Oil for the jaws of an endlessly turning tree shear has to pass from the fixed bracket to the turning head. This part is the fixed core of that joint. Heights are from the underside of the bracket flange.

- Flange: 19 mm thick, with a 66 mm bore and four M8 tapped holes on an 82 mm circle.
- Two straight G3/8 hose fittings screw in from above, 34 mm apart. A spanner must reach them over the flange.
- Turning sleeve: 60.2 mm bore, from 61 to 138.7 mm below. Its seals for a 60 mm shaft are centred 76, 100 and 124 mm below; its two oil grooves 88 and 112 mm below. It slides on from below with the seals fitted.
- A retaining disc under the sleeve is screwed to this part.
- Room: 145 mm in diameter.
- Two lines, 300 bar, up to 80 l/min.
- 150 a year.

Seals running at 300 bar want a hard, smooth, round surface. The stem is therefore turned from C45 bar, and its 60 mm sealing length is ground and hard chromed.

A 100 mm collar, 14 mm thick, bolts up against the flange. Above it a 66 mm neck centres the stem in the flange's bore and ends 1 mm above it, so the fittings stay in reach. Below, the neck ends in a shoulder 0.3 mm above the sleeve.

Two 15 mm drillings run down from the G3/8 threads, one to each oil groove, where a 10 mm cross hole leads out. The thinnest wall beside them is 4.5 mm, which gives about 30 x 7.5 / 4.5 = 50 MPa.

The seals must pass the cross holes when the sleeve goes on. Each hole therefore opens into a waist of 58 mm with sloping sides, and the seals ride over without touching a sharp edge. Two M8 threads in the lower end take the retaining disc.

CAD program (build123d, mm):

```python
"""Swivel stem, upright; z = 0 lies 61.95 mm below the underside of the bracket flange."""

from math import cos, hypot, radians, sin
from build123d import *

def polar(radius, angle, centre=(0, 0)):
    return (centre[0] + radius * cos(radians(angle)), centre[1] + radius * sin(radians(angle)))


T19 = 19.05
M8 = (8, 1.25, 6.8)
G38 = (16.662, 1.337, 15)
CLEAR_M8 = 9
DRILL_POINT = 0.3  # height of a drill's cone, in diameters
PAD_TOP = 65
FLANGE_T = 16  # the bracket's flange without the 3.05 mm pilot on its underside; the two make up its 19 mm
PILOT_H = T19 - FLANGE_T
STEM_SEAT, STEM_TOP, STEM_END = PAD_TOP - PILOT_H, PAD_TOP + FLANGE_T + 1, -77
STEM_D, STEM_PLAY, STEM_NECK = 60, 0.05, 66
STEM_HEAD_D, STEM_HEAD_H = 100, 14
STEM_SCREWS = [polar(41, a) for a in range(45, 360, 90)]
STEM_PORT_X, STEM_CROSS_D = 17, 10
OIL_CLOSE, OIL_OPEN = -50, -26  # heights of the two ring grooves
OIL_WAYS = [(STEM_PORT_X, OIL_CLOSE), (-STEM_PORT_X, OIL_OPEN)]
STEM_WAIST = (58, 11, 16)
SLEEVE_TOP = 1
SLEEVE_PLAY = 0.3
RETAINER_SCREWS = [(0, -18), (0, 18)]


def chamfered(corners):
    """The points of a turned contour; a corner (r, z, size) is chamfered."""
    points = []
    for before, (r, z, *size), after in zip(corners[-1:] + corners[:-1], corners, corners[1:] + corners[:1]):
        for other in (before, after) if size else ():
            share = size[0] / hypot(other[0] - r, other[1] - z)
            points.append((r + (other[0] - r) * share, z + (other[1] - z) * share))
        if not size:
            points.append((r, z))
    return points


def section(corners):
    """Half the section of a round piece, to be revolved about z."""
    with BuildSketch(Plane.XZ) as half:
        Polygon(*chamfered(corners), align=None)
    return half.sketch


def drill_depth(thread, depth):
    """A blind tapped hole is drilled three pitches deeper than its thread."""
    return depth + 3 * thread[1]


def drilled(d, depth):
    with BuildPart() as hole:
        revolve(section([(0, 0), (d / 2, 0), (d / 2, -depth), (0, -depth - DRILL_POINT * d)]), Axis.Z)
    return hole.part


def tapped(thread, depth, deep=None):
    with BuildPart() as hole:
        add(drilled(thread[2], deep or drill_depth(thread, depth)))
        Cylinder(thread[0] / 2, depth, align=BELOW)
    return hole.part


def facing(origin, normal):
    return Plane(origin, z_dir=normal).location


ABOVE, BELOW = (Align.CENTER, Align.CENTER, Align.MIN), (Align.CENTER, Align.CENTER, Align.MAX)
FLIP = Rot(180, 0, 0)
STEM_R, STEM_NECK_R = (STEM_D - STEM_PLAY) / 2, (STEM_NECK - STEM_PLAY) / 2
STEM = [(0, STEM_END), (STEM_R - 1, STEM_END), (STEM_R, STEM_END + 3), (STEM_R, SLEEVE_TOP + SLEEVE_PLAY),
        (STEM_NECK / 2, SLEEVE_TOP + SLEEVE_PLAY, 0.5), (STEM_NECK / 2, STEM_SEAT - STEM_HEAD_H), (STEM_HEAD_D / 2, STEM_SEAT - STEM_HEAD_H, 1), (STEM_HEAD_D / 2, STEM_SEAT, 1),
        (STEM_NECK_R, STEM_SEAT), (STEM_NECK_R, STEM_TOP, 1), (0, STEM_TOP)]
STEM_WAISTS = [[(STEM_R, z - STEM_WAIST[2] / 2), (STEM_WAIST[0] / 2, z - STEM_WAIST[1] / 2), (STEM_WAIST[0] / 2, z + STEM_WAIST[1] / 2), (STEM_R, z + STEM_WAIST[2] / 2)]
               for z in (OIL_CLOSE, OIL_OPEN)]
STEM_PORT_THREAD, STEM_PAST, RETAINER_THREAD = 14, 6, 14

with BuildPart() as stem:
    revolve(section(STEM[:3] + STEM_WAISTS[0] + STEM_WAISTS[1] + STEM[3:]), Axis.Z)
    for x, height in OIL_WAYS:
        with Locations((x, 0, STEM_TOP)):
            add(tapped(G38, STEM_PORT_THREAD, STEM_TOP - height + STEM_PAST), mode=Mode.SUBTRACT)
        with Locations(facing((x, 0, height), (x, 0, 0))):
            Cylinder(STEM_CROSS_D / 2, STEM_D, align=ABOVE, mode=Mode.SUBTRACT)
    with Locations(*STEM_SCREWS):
        Hole(CLEAR_M8 / 2)
    with Locations(*[Pos(x, y, STEM_END) * FLIP for x, y in RETAINER_SCREWS]):
        add(tapped(M8, RETAINER_THREAD), mode=Mode.SUBTRACT)

result = stem.part
```
